Keep hose water (IP45) out of a mower's battery bay. The bay opens downward and is shut by a flat hatch of 86 × 118 mm that is opened perhaps once a season.

Origin at the bay's centre, in mm. The opening is 68.4 along x and 78 along y, with 4 mm corners. A cable channel, 8 wide and centred on x = 5, runs on from it to y = −52.5 and must lie inside the seal. Four screws at (±26, ±51) stand in spacers 8 across, which hold the hatch 2.0 mm from the chassis. Both faces are flat, moulded plastic. The hatch bends if it is pushed hard between its screws.

30,000 a year, and the seal should stay with the hatch when that comes off.

Soft closed-cell foam seals moulded faces without pressing the hatch out of shape, and a flat ring of it is cut in one stroke on a steel-rule die. Open-cell foam won't do: squeezed by only a third, it soaks up hose water and lets it through.

The spacers fix the gap at 2 mm, so I take 3 mm foam: it is squeezed by a third, whatever the screws are tightened to. It is glued to the hatch and comes off with it.

One band, 5.5 mm wide, runs round the bay and the cable channel together. A plain rectangle round the bay would cross the channel and leave a leak there. The band starts 0.5 mm outside the opening, so it can't hang into the pack's way. It ends 6 mm outside, which leaves 2 mm to the screw spacers and keeps the screw holes on the wet side.

Where the channel's loop meets the main ring, the corners are rounded by 2 mm, so that the foam doesn't tear there.

The part in FreeCAD (millimetres):

```python
"""Hatch gasket."""

import FreeCAD as App
import Part
from FreeCAD import Vector

PACK_X = 58
BAY_SIZE = (68.4, 78)
CHANNEL_W, CHANNEL_DEPTH = 8, 13.5  # in the bay's wall toward -y, for the lead's bend as the pack is drawn out
GASKET_T = 3
PACK_SOCKET = (5, -26.5)
BATTERY_LEAD_X = PACK_X + PACK_SOCKET[0]


def upright(edge):
    return edge.BoundBox.ZLength > GASKET_T / 2


def oblong(at, length, width, r):
    block = Part.makeBox(length, width, GASKET_T, Vector(at[0] - length / 2, at[1] - width / 2, 0))
    return block.makeFillet(r, [e for e in block.Edges if upright(e)])


def bay(by):
    return oblong((0, 0), BAY_SIZE[0] + 2 * by, BAY_SIZE[1] + 2 * by, 4 + by)


def channel(by):
    """The battery's lead follows the pack down this channel, until its plug is in reach below the floor."""
    side = -BAY_SIZE[1] / 2
    top, bottom = side + 6, side - CHANNEL_DEPTH
    middle = (BATTERY_LEAD_X - PACK_X, (top + bottom) / 2)
    return oblong(middle, CHANNEL_W + 2 * by, top - bottom + 2 * by, 3 + by)


def openings(by):
    return bay(by).fuse(channel(by)).removeSplitter()


gasket = openings(6).cut(openings(0.5)).removeSplitter()

corners = [
    e for e in gasket.Edges
    if upright(e)
    and abs(e.CenterOfMass.x - PACK_SOCKET[0]) < CHANNEL_W / 2 + 7
    and -BAY_SIZE[1] / 2 - 7 < e.CenterOfMass.y < 0
]
gasket = gasket.makeFillet(2, corners)

result = gasket
Part.show(result)
```
